This is the rear wall of a drilling rig's engine house. It closes the house, lets cooling air in and lets the exhaust pipe out. Heights are from the underside of the house floor, widths from the middle.

- Side walls: inner faces at 776 mm each side. Roof: underside at 857 mm.
- It is welded to the floor's edge (10 mm thick), to two 50 mm square posts in the corners and to a 50 mm square rail under the roof.
- Exhaust: 56 mm pipe, 230 mm left of the middle and 765 mm up. It moves with the engine on rubber mounts.
- Air: the fan draws through a 472 mm ring. The wall should not be narrower than that.
- Hands must not get in.
- Stones, rain and washing down.
- Quantity: 12 a year.

The wall is held on all four edges, so it can be a flat sheet: 3 mm S355, 1,552 by 857 mm, cut by laser with every opening in one run. It needs no folds, because posts, rail and floor stiffen its rim.

The fan's ring has an area of 0.175 m². I cut 72 slots of 280 by 11 mm, in four columns of 18, which open 0.22 m². At 11 mm high they keep a hand out. Strips of 17 mm between rows and 50 mm between columns keep the sheet in one stiff piece. The outermost slots end 91 mm short of the posts, so no air is blocked there.

Bare slots don't keep water out: rain from behind and a washing jet go straight through them into the house. So a hood of 2 mm sheet, folded from one piece, is welded on outside over all the slots: 1,300 mm wide inside, 150 mm deep, reaching from 620 mm down to 20 mm, closed at the back, top and sides and open below. It hangs 96 mm lower than the lowest slots, so from straight behind only a jet aimed up from below, steeper than 30 degrees, can still reach them; from low down at the side, slanting along the wall, a flatter one can too. Its mouth of 0.195 m² is still wider than the fan's ring.

The exhaust hole is 70 mm, which gives the pipe 7 mm all round to shake with the engine. Its upper edge stays 7 mm below the roof rail.

The part in build123d (millimetres):

```python
"""House rear. x runs to the left from the middle and y up from the ground, so the underside of the house floor is at y = 440; z runs from the outer face into the house."""

import math
from build123d import *

SHEET = 3
SILL_H = 120
SILL_Z = 320
BEARER_Z = SILL_Z + SILL_H
HOUSE_HALF = 780
HOUSE_TOP = 1300
SIDE_T = 4
FLOOR_T = 10
FLOOR_Z = BEARER_Z + FLOOR_T
EAVES = HOUSE_TOP - SHEET
INSIDE_Y = HOUSE_HALF - SIDE_T
MOUNT_H = 50
ENGINE_TOP = 620
SILENCER_AT = (-110, 230)
# The hood over the slots stands outside the wall, at negative z; width and depth are inside sizes
REAR_HOOD_HALF = 650
REAR_HOOD_DEPTH = 150
REAR_HOOD_T = 2
REAR_HOOD_LOW = BEARER_Z + 20
REAR_HOOD_TOP = BEARER_Z + 620


def polar(r, angle, about=(0, 0)):
    return (about[0] + r * math.cos(math.radians(angle)), about[1] + r * math.sin(math.radians(angle)))


def heading(a, b):
    return math.degrees(math.atan2(b[1] - a[1], b[0] - a[0]))


def closed(stations):
    """A face from stations: (point,) is a corner, (start, end) a chamfer, (start, middle, end) an arc."""
    edges = []
    for here, after in zip(stations, stations[1:] + stations[:1]):
        if len(here) > 1:
            edges.append(Edge.make_three_point_arc(*here) if len(here) == 3 else Edge.make_line(*here))
        if math.dist(here[-1], after[0]) > 1e-6:
            edges.append(Edge.make_line(here[-1], after[0]))
    return Face(Wire(edges))


def contour(*corners):
    """A face through corners (x, y); a third number rounds the corner, or chamfers it if negative."""
    stations = []
    for before, here, after in zip(corners[-1:] + corners[:-1], corners, corners[1:] + corners[:1]):
        size, at = here[2] if len(here) > 2 else 0, here[:2]
        back, on = heading(at, before), heading(at, after)
        half = ((on - back + 180) % 360 - 180) / 2
        if size > 0:
            run, rise = size / abs(math.tan(math.radians(half))), size / abs(math.sin(math.radians(half))) - size
            stations.append((polar(run, back, at), polar(rise, back + half, at), polar(run, on, at)))
        else:
            stations.append((polar(-size, back, at), polar(-size, on, at)) if size else (at,))
    return closed(stations)


def span(x0, x1, y0, y1, r=0):
    return contour((x0, y0, r), (x1, y0, r), (x1, y1, r), (x0, y1, r))


with BuildPart() as part:
    with BuildSketch():
        add(span(-INSIDE_Y, INSIDE_Y, BEARER_Z, EAVES))
        with Locations((SILENCER_AT[1], FLOOR_Z + MOUNT_H + ENGINE_TOP + 85)):
            Circle(70 / 2, mode=Mode.SUBTRACT)
        with Locations((0, 800)):
            with GridLocations(330, 28, 4, 18):
                Rectangle(280, 11, mode=Mode.SUBTRACT)
    extrude(amount=SHEET)
    with BuildSketch():  # the hood's top and sides; it is open below
        add(span(-REAR_HOOD_HALF - REAR_HOOD_T, REAR_HOOD_HALF + REAR_HOOD_T, REAR_HOOD_LOW, REAR_HOOD_TOP + REAR_HOOD_T))
        add(span(-REAR_HOOD_HALF, REAR_HOOD_HALF, REAR_HOOD_LOW - 1, REAR_HOOD_TOP), mode=Mode.SUBTRACT)
    extrude(amount=-REAR_HOOD_DEPTH)
    with BuildSketch(Plane.XY.offset(-REAR_HOOD_DEPTH)):  # the hood's back
        add(span(-REAR_HOOD_HALF - REAR_HOOD_T, REAR_HOOD_HALF + REAR_HOOD_T, REAR_HOOD_LOW, REAR_HOOD_TOP + REAR_HOOD_T))
    extrude(amount=-REAR_HOOD_T)

result = part.part
```
